Please design the rear end plate of a servo motor. It holds the rear bearing and carries the encoder and its cap. Datum: the joint face with the frame, forward positive; y toward the cables.

- Frame: 60 mm square, 39 mm flats; 55 mm bore with a 1 mm O-ring; 2 mm spring pin at (12.6, −27.5), standing 3 mm out.
- Bearing: 22 × 7 mm, front face at +5.5, free to slide; a 1.6 mm high wave spring behind it pushes with 60 N. Radial load 131 N.
- Shaft: 8 mm, passes through.
- M3 tie bolts pass at (16.3, 26.8) and quarter turns; M3 cap screws hold at (26.8, 16.3) and quarter turns.
- Encoder carrier behind: 45.85 mm across, three M2.5 screws on a 39 mm circle from 30°, a 1.4 mm peg at (20.5, −5).
- Cap mouth: 53.2 mm.
- Stator resin starts at +3.3, with a 30 mm bore.

Yearly need: 100,000.

The plate has a boss, a spigot, a ring and small bosses on a thin web. At 100,000 a year that is a die casting in A380, with 0.25 mm of stock where it is turned.

The web is 3 mm thick. A 27.5 mm boss reaches forward to +5.5 through the resin's 30 mm bore and surrounds the whole bearing. Its seat is 22 H6, so the ring can slide under the spring with little play. The seat's floor is at −3.1: 7 mm of bearing plus 1.6 mm of spring. A 10 mm hole clears the shaft.

The spigot is 54.98 mm across and 3 mm long. Its groove leaves the O-ring 0.8 mm of radial room, a 20% squeeze.

On the rear face one ring, 1.5 mm high, locates two neighbours: the carrier inside its 46 mm bore and the cap outside its 53 mm rim. The cap screws have M3 threads through the plate.

The part in OpenSCAD (millimetres):

```openscad
// Rear bracket.

$fn = 96;
EPS = 0.01;

SQUARE = 60;
HALF = SQUARE / 2;
FLAT_W = 39;                        // each side between its two corner reliefs
LOBE_R = 3.2;
RELIEF_R = 2;
LOBE_OUT = HALF - LOBE_R;
LOBE_SIDE = FLAT_W / 2 - LOBE_R;
TIE_AT = [[LOBE_SIDE, LOBE_OUT], [-LOBE_OUT, LOBE_SIDE], [-LOBE_SIDE, -LOBE_OUT], [LOBE_OUT, -LOBE_SIDE]];
CAP_SCREW_AT = [for (p = TIE_AT) [p[1], p[0]]];
LOBE_HOLE = 3.3;
FLANGE_T = 6.5;
FRAME_L = 45;
BRACKET_T = 5;
FRAME_Z = -FLANGE_T;
BRACKET_Z = FRAME_Z - FRAME_L;
LEAD_IN = 0.5;
EDGE_BREAK = 0.3;
DOWEL_AT = [12.6, -27.5];
DOWEL_HOLE = 2.05;
DOWEL_HOLE_L = 3.5;
CAST_STOCK = 0.25;
CAST_DRAFT = 2.5;
CORE_DRAFT = 4;
CAST_FILLET = 1;
SPIGOT_L = 3;
SPIGOT_PLAY = 0.02;
SPIGOT_WALL = 2.6;
GROOVE_W = 1.5;
GROOVE_DEEP = 0.8;
GROOVE_AT = 0.8;
REAR_BORE = 55;
REAR_BEARING = [8, 22, 7, 12.5];    // 608
REAR_BEARING_Z = -46;               // its front face; like FRAME_Z and BRACKET_Z, from the motor's mounting face, 51.5 ahead of the joint face
WAVE_H = 1.6;
REAR_BOSS_D = 27.5;
BRACKET_WEB = 3;
BRACKET_BORE = 10;
REAR_SEAT_PLAY = 0.01;              // the seat is H6
REGISTER_D = 53;
REGISTER_H = 1.5;
CARRIER_D = 46;
CARRIER_BOSS_D = 6;
CARRIER_PCD = 39;
CARRIER_ANGLE = 30;
PEG_HOLE = 1.5;
PEG_AT = [[-20.5, -5], [20.5, -5]];
FOOT_HOLE_AT = PEG_AT[1];           // one peg under the carrier clocks it on the bracket
FOOT_HOLE_L = 2;

// How far a drafted wall moves over its length.
function lean(length, degrees) = length * tan(degrees);

function arc(centre, r, from, to) =
    let (steps = ceil(abs(to - from) / 360 * $fn))
    [for (i = [0:steps])
        let (a = from + (to - from) * i / steps)
        centre + r * [cos(a), sin(a)]];

// Fillet from a drafted wall down to the floor at z; side is 1 round a boss, -1 inside a pocket.
function foot_arc(r, z, draft, side) =
    let (f = CAST_FILLET * 0.8, steps = 10)
    [for (i = [0:steps])
        let (a = draft + (90 - draft) * i / steps)
        [r + side * f * ((1 - sin(draft)) / cos(draft) - cos(a)), z + f * (1 - sin(a))]];

// A half section (radius, z) to revolve about Z.
module turned(points) {
    rotate_extrude($fn = max([for (p = points) p[0]]) > 10 ? 192 : 96)
        polygon(points);
}

// The square with eight lobes and four corner reliefs that frame, bracket and cap share.
function body_section(inset = 0) =
    let (
        near = FLAT_W / 2 + RELIEF_R,
        across = (HALF + RELIEF_R) * sqrt(2) - near,
        corner = concat(
            arc([LOBE_OUT, LOBE_SIDE], LOBE_R - inset, 0, 90),
            arc([across, near], RELIEF_R + inset, 270, 225),
            arc([near, across], RELIEF_R + inset, 225, 180),
            arc([LOBE_SIDE, LOBE_OUT], LOBE_R - inset, 0, 90)
        )
    )
    [for (turn = [0:90:270], p = corner)
        [p[0] * cos(turn) - p[1] * sin(turn), p[0] * sin(turn) + p[1] * cos(turn)]];

// The body section at z = top, drafted inwards down to z = bottom.
module drafted_body(top, bottom) {
    upper = body_section();
    lower = body_section(lean(top - bottom, CAST_DRAFT));
    n = len(upper);
    polyhedron(
        points = concat([for (p = lower) [p[0], p[1], bottom]], [for (p = upper) [p[0], p[1], top]]),
        faces = concat(
            [[for (i = [0:n - 1]) i]],
            [[for (i = [0:n - 1]) 2 * n - 1 - i]],
            [for (i = [0:n - 1]) [i, n + i, (i + 1) % n]],
            [for (i = [0:n - 1]) [(i + 1) % n, n + i, n + (i + 1) % n]]
        )
    );
}

// A drafted boss with a filleted foot of radius r on the floor at z.
module cast_boss(r, z, h, draft) {
    foot = foot_arc(r, z, draft, 1);
    root = foot[len(foot) - 1][0];
    turned(concat([[0, z + h], [r - lean(h, draft), z + h]], foot, [[root, z - 0.5], [0, z - 0.5]]));
}

module carrier_places() {
    for (i = [0:2])
        rotate([0, 0, CARRIER_ANGLE + i * 120])
            translate([CARRIER_PCD / 2, 0, 0])
                children();
}

// A drilled hole that rises from z = 0.
module blind_hole(d, depth) {
    turned([[0, -EPS], [d / 2, -EPS], [d / 2, depth], [0, depth + lean(d / 2, 20)]]);
}

module through_holes(places, d) {
    for (p = places)
        translate([p[0], p[1], 0])
            cylinder(d = d, h = SQUARE, center = true);
}

// What the lathe takes from round a spigot that rises from z = 0: seat face, lead-in and O-ring groove.
module spigot_cut(bore) {
    r = (bore - SPIGOT_PLAY) / 2;
    groove = bore / 2 - GROOVE_DEEP;
    far = SQUARE;
    inner = bore / 2 - SPIGOT_WALL - 1;
    turned([
        [r, 0], [r, GROOVE_AT], [groove, GROOVE_AT], [groove, GROOVE_AT + GROOVE_W], [r, GROOVE_AT + GROOVE_W],
        [r, SPIGOT_L - EDGE_BREAK], [r - EDGE_BREAK, SPIGOT_L], [inner, SPIGOT_L], [inner, SPIGOT_L + 1],
        [far, SPIGOT_L + 1], [far, 0]
    ]);
}

// The die casting of the rear bracket. Origin: the face that meets the frame.
module bracket_casting() {
    s = CAST_STOCK;
    rim = SPIGOT_L + s;
    back = -BRACKET_T - s;
    ring = -BRACKET_T - REGISTER_H - s;
    boss = REAR_BEARING_Z - BRACKET_Z + s;
    web_z = BRACKET_WEB - BRACKET_T;
    seat_z = REAR_BEARING_Z - REAR_BEARING[2] - WAVE_H - BRACKET_Z + s;
    spigot = REAR_BORE / 2 + s;
    pocket = REAR_BORE / 2 - SPIGOT_WALL;
    seat = REAR_BEARING[1] / 2 - s;
    hole = BRACKET_BORE / 2 - s;
    outer = REGISTER_D / 2 + s;
    inner = CARRIER_D / 2 - s;
    slope = lean(REGISTER_H, 2 * CORE_DRAFT);

    difference() {
        union() {
            difference() {
                union() {
                    drafted_body(s, back);
                    turned([[0, s - EPS], [spigot + lean(SPIGOT_L, CAST_DRAFT), s - EPS], [spigot, rim], [0, rim]]);
                    turned([[inner - slope, back + EPS], [outer + slope, back + EPS], [outer, ring], [inner, ring]]);
                }
                turned(concat(
                    [[0, web_z], [0, rim + EPS], [pocket, rim + EPS], [pocket, rim]],
                    foot_arc(pocket - lean(rim - web_z, CORE_DRAFT + 1), web_z, CORE_DRAFT + 1, -1)
                ));
            }
            cast_boss(REAR_BOSS_D / 2 + lean(boss - web_z, CORE_DRAFT), web_z, boss - web_z, CORE_DRAFT);
            carrier_places()
                cast_boss(CARRIER_BOSS_D / 2, web_z, -web_z, 2 * CORE_DRAFT);
        }
        turned([
            [0, boss + EPS], [seat, boss + EPS], [seat - lean(boss - seat_z, CORE_DRAFT), seat_z], [hole, seat_z],
            [hole - lean(seat_z - back, 2 * CORE_DRAFT), back - EPS], [0, back - EPS]
        ]);
    }
}

seat = (REAR_BEARING[1] + REAR_SEAT_PLAY) / 2;
boss = REAR_BEARING_Z - BRACKET_Z;
seat_z = boss - REAR_BEARING[2] - WAVE_H;
back = -BRACKET_T;
ring = -BRACKET_T - REGISTER_H;
outer = REGISTER_D / 2;
inner = CARRIER_D / 2;
far = SQUARE;

difference() {
    bracket_casting();
    spigot_cut(REAR_BORE);
    // floating bearing's seat and the register for cap and carrier
    turned([
        [0, boss + 1], [HALF, boss + 1], [HALF, boss], [seat + LEAD_IN, boss], [seat, boss - LEAD_IN],
        [seat, seat_z], [BRACKET_BORE / 2, seat_z], [BRACKET_BORE / 2, back],
        [inner, back], [inner, ring + EDGE_BREAK], [inner + EDGE_BREAK, ring],
        [outer - EDGE_BREAK, ring], [outer, ring + EDGE_BREAK], [outer, back],
        [far, back], [far, ring - 1], [0, ring - 1]
    ]);
    through_holes(TIE_AT, LOBE_HOLE);
    through_holes(CAP_SCREW_AT, 3);
    carrier_places()
        cylinder(d = 2.5, h = SQUARE, center = true);
    translate([DOWEL_AT[0], DOWEL_AT[1], 0])
        rotate([180, 0, 0])
            blind_hole(DOWEL_HOLE, DOWEL_HOLE_L);
    translate([FOOT_HOLE_AT[0], FOOT_HOLE_AT[1], back])
        blind_hole(PEG_HOLE, FOOT_HOLE_L);
}
```
